A control board in a vehicle's electrical bay needs a cover against dust and dropped screws. 200 a year.

Datum: the board's centre, z from its underside. The board is 160 × 100 × 1.6, corners R3, on M3 standoffs at x ±75 and 0, y ±45; nothing else holds it down. The metal plate behind it is at z −9. Tall parts, up to 10 mm above the board, stay within y ±28; the rest are under 5 mm.

Pluggable terminals, 7.2 wide, must stay reachable. Their lengths are 9, 16.6, 24.3, 31.9 and 62.4 for 2, 4, 6, 8 and 16 poles.
- At y 36: 2 poles at x −62, 4 at −38, 6 at −4, 16 at 44.
- At y −36: 16 at −45, 6 at 0, 4 at 22.5, 2 at 37, 8 at 59.5.

Their wires leave sideways, toward the board's long edges, 13 mm above the board.

Two lid heights, bosses and two rows of openings in one thin shell would need a mould, which 200 a year hardly repay. Sintered PA12 needs none, and 1.5 mm walls are enough for a dust cover.

The shell clears the board by 0.5 mm all round. Its skirt reaches down to z −8.5, 0.5 mm off the metal plate, so it closes the gap without resting there. The lid's top is at z 9, below the wires at 14.6. Only a ridge 60 mm wide rises to 15; inside it leaves nearly 12 mm above the board for the tall parts.

Six 7 mm bosses reach down to the board, so the M3 screws through them clamp board and cover together.

Each terminal has 1.2 mm of room around it. At y 36 this gives four openings. At y −36 the terminals stand so close that their openings run into one slot, 154 mm long.

CAD program (build123d, mm):

```python
"""Board cover."""

from build123d import *

LOW = (Align.CENTER, Align.CENTER, Align.MIN)
HIGH = (Align.CENTER, Align.CENTER, Align.MAX)
SIDES = (-1, 1)  # left, right; front, back
CLEAR = {3: 3.4, 4: 4.5, 5: 5.5, 6: 6.6, 8: 9}  # clearance holes, ISO 273 medium


def mirrored(*points):
    """The points and their images across y = 0."""
    return [(x, s * y) for x, y in points for s in (SIDES if y else (1,))]


PLATE = (424, 104, 3)
BOARD = (160, 100, 1.6)
BOARD_R = 3
BOARD_STANDOFF = 12
BOARD_HOLES = mirrored((-75, 45), (0, 45), (75, 45))
PLUG_PITCH = 3.81
PLUG_W = 7.2
BOARD_PLUGS = {"J1": (2, -62, 36), "J2": (16, -45, -36), "J3": (16, 44, 36), "J4": (2, 37, -36), "J5": (8, 59.5, -36), "J6": (6, 0, -36), "J7": (4, -38, 36), "J8": (4, 22.5, -36), "J9": (6, -4, 36)}  # poles, x, y
COVER_T, COVER_GAP, COVER_LID, COVER_RIDGE, COVER_BOSS, PLUG_ROOM = 1.5, 0.5, 9, (60, 15), 7, 1.2  # the lid lies under the leads; the ridge (wide, high) clears the tall parts


def bores(places, d, deep):
    """Holes in the part at hand, each from its place inward."""
    with Locations(*places):
        Cylinder(d / 2, deep, align=HIGH, mode=Mode.SUBTRACT)


def plug_length(poles):
    return poles * PLUG_PITCH + 1.4


inside = [side + 2 * COVER_GAP for side in BOARD[:2]]
skirt = PLATE[2] + COVER_GAP - BOARD_STANDOFF
with BuildPart() as cover:
    for wall, mode in ((COVER_T, Mode.ADD), (0, Mode.SUBTRACT)):
        with BuildSketch(Plane.XY.offset(skirt)):
            RectangleRounded(inside[0] + 2 * wall, inside[1] + 2 * wall, BOARD_R + wall)
        extrude(amount=COVER_LID - COVER_T + wall - skirt, mode=mode)
        with BuildSketch():
            Rectangle(inside[0] + 2 * wall, COVER_RIDGE[0] - 2 * (COVER_T - wall))
        extrude(amount=COVER_RIDGE[1] - COVER_T + wall, mode=mode)
    with Locations(*[(x, y, BOARD[2]) for x, y in BOARD_HOLES]):
        Cylinder(COVER_BOSS / 2, COVER_LID - BOARD[2], align=LOW)
    bores([(x, y, COVER_LID) for x, y in BOARD_HOLES], CLEAR[3], COVER_LID)
    for poles, x, y in BOARD_PLUGS.values():
        with Locations((x, y, 0)):
            Box(plug_length(poles) + 2 * PLUG_ROOM, PLUG_W + 2 * PLUG_ROOM, COVER_LID, align=LOW, mode=Mode.SUBTRACT)

result = cover.part
```
